- The handle of a plunger that pushes meat down a grinder's feed tube.
- It joins, for good and watertight, on top of a hollow polypropylene ram. The ram's top is a flat collar 62 mm across with a 41.5 mm bore; that face is the datum.
- A full hand must close round it, and the palm may also press on its top.
- Push: 100 N straight down.
- Wet, greasy hands; washed hot with detergent, with no place for water to stay.
- Each machine has one, so 3,000 a year.

The ram is polypropylene, so the grip is too. The two can then be spin welded into one closed body, and the material stands fat, hot water and detergent.

A hand's breadth is under 100 mm, and the grip rises 115 mm. It is 41.5 mm across at the foot, tapers by 2 mm, and ends in a dome that is kind to the palm. The taper is also the draft that frees it from the mould.

Solid plastic this thick would sink and cool slowly, so the grip is a shell, open below for the core. The core needs more draft than the outside, so the wall thins from 2.5 mm at the dome to about 1.8 mm at the foot. There about 220 mm² carries the 100 N at 0.5 MPa.

At the foot a 62 mm flange, 2.5 mm thick, matches the ram's collar and gives the weld its face. A thin ring reaches 2.5 mm into the ram's bore with about 0.15 mm of play all round. It centres the two while one spins on the other. A 1.5 mm radius where grip meets flange is easy to wipe.

The model, in CadQuery:

```python
"""Pusher grip."""

import math

import cadquery as cq

GRIP_D, GRIP_L, COLLAR_D, PUSHER_WALL = 41.5, 115, 62, 2.5
RAM_D = 46.5


def turned(*outline):
    """The outline, as (diameter, z), revolved about the Z axis."""
    return (
        cq.Workplane("XZ")
        .polyline([(d / 2, z) for d, z in outline])
        .close()
        .revolve(360, (0, 0, 0), (0, 1, 0))
    )


def grip_body(inset):
    """The domed grip, or with inset the room in it, which has more draft."""
    r, neck = GRIP_D / 2 - 1 - inset, GRIP_L - GRIP_D / 2 + 1
    mid = r * math.sqrt(0.5)
    return (
        cq.Workplane("XZ")
        .lineTo(r + 1 + 0.3 * inset, 0)
        .lineTo(r, neck)
        .threePointArc((mid, neck + mid), (0, neck + r))
        .close()
        .revolve(360, (0, 0, 0), (0, 1, 0))
    )


w = PUSHER_WALL
collar = turned(
    (GRIP_D - 1.4 * w, 0),
    (GRIP_D - 1.3 * w, -w),
    (RAM_D - 2 * w - 0.4, -w),
    (RAM_D - 2 * w - 0.3, 0),
    (COLLAR_D, 0),
    (COLLAR_D - 0.1, w),
    (GRIP_D - w, w),
)
grip = grip_body(0).cut(grip_body(w)).union(collar)
grip = (
    grip.edges("%CIRCLE")
    .filter(lambda e: abs(e.Center().z - w) < 0.01 and abs(2 * e.radius() - GRIP_D) < 1.5)
    .fillet(1.5)
)

result = grip
```
